A mower deck has three blades. The middle one stands forward of the others and needs a wall round its front and sides, so that clippings circulate and leave only to the rear.

Datum: the middle blade's axis; y rearward, z above the ground with the deck raised.

- Blade: sweeps a radius of 159 mm at 75 m/s; keep 6 to 12 mm from it.
- Deck: flat steel top, underside at z = 264; skirt's lower edge at z = 144, its inner face 176 mm ahead of the axis.
- Outer blades: same sweep, axes 298 mm to each side and 165 mm rearward; keep 10 mm from them.
- Leave at least 120 degrees open to the rear.
- Stones, wet grass, hosing.
- 1,000 a year.

The wall has to squeeze between a blade and the skirt. I set its inner radius at 168 mm, 9 mm off the blade. With 2.5 mm of steel it ends at 170.5 mm, which leaves 5.5 mm to the skirt in front.

It wraps 104 degrees to each side of straight ahead. Plate rolls leave the ends of a strip flat, so I draw a straight 12 mm tail on each end and do not ask for a full curve. The tails stop 17 mm from the outer blades' sweep, and about 144 degrees stay open to the rear.

The strip is 120 mm high, from the deck's underside to the level of the skirt's edge. It is cut by laser from S235 to about 638 mm, rolled once and welded under the deck, which ties its upper edge against stones.

The model, in FreeCAD:

```python
"""Middle baffle, about the blade's axis; z = 0 is its mid-height, 204 above the ground with the deck raised."""

import math
import FreeCAD as App
import Part
from FreeCAD import Vector

SIDES = (1, -1)  # left, right
DECK_T = 4
DECK_TOP = 268
DECK_LOW = 144
BLADE_L = 318
BAFFLE_R, BAFFLE_T, BAFFLE_TAIL = BLADE_L / 2 + 9, 2.5, 12  # inner radius, 9 off the blade's sweep; thickness; straight tail at each end
MIDDLE_BAFFLE = (-90, 104)


def polar(r, degrees):
    return Vector(r * math.cos(math.radians(degrees)), r * math.sin(math.radians(degrees)), 0)


half = MIDDLE_BAFFLE[1]

radii = BAFFLE_R, BAFFLE_R + BAFFLE_T
edges = []
for r in radii:
    edges.append(Part.Arc(polar(r, -90 - half), Vector(0, -r, 0), polar(r, half - 90)).toShape())
for s in SIDES:
    inner, outer = (polar(r, s * half - 90) for r in radii)
    tail = polar(s * BAFFLE_TAIL, s * half)
    edges += Part.makePolygon([inner, inner + tail, outer + tail, outer]).Edges

height = DECK_TOP - DECK_T - DECK_LOW
profile = Part.Face(Part.Wire(Part.sortEdges(edges)[0]))
wall = profile.translated(Vector(0, 0, -height / 2)).extrude(Vector(0, 0, height))

result = wall
Part.show(result)
```
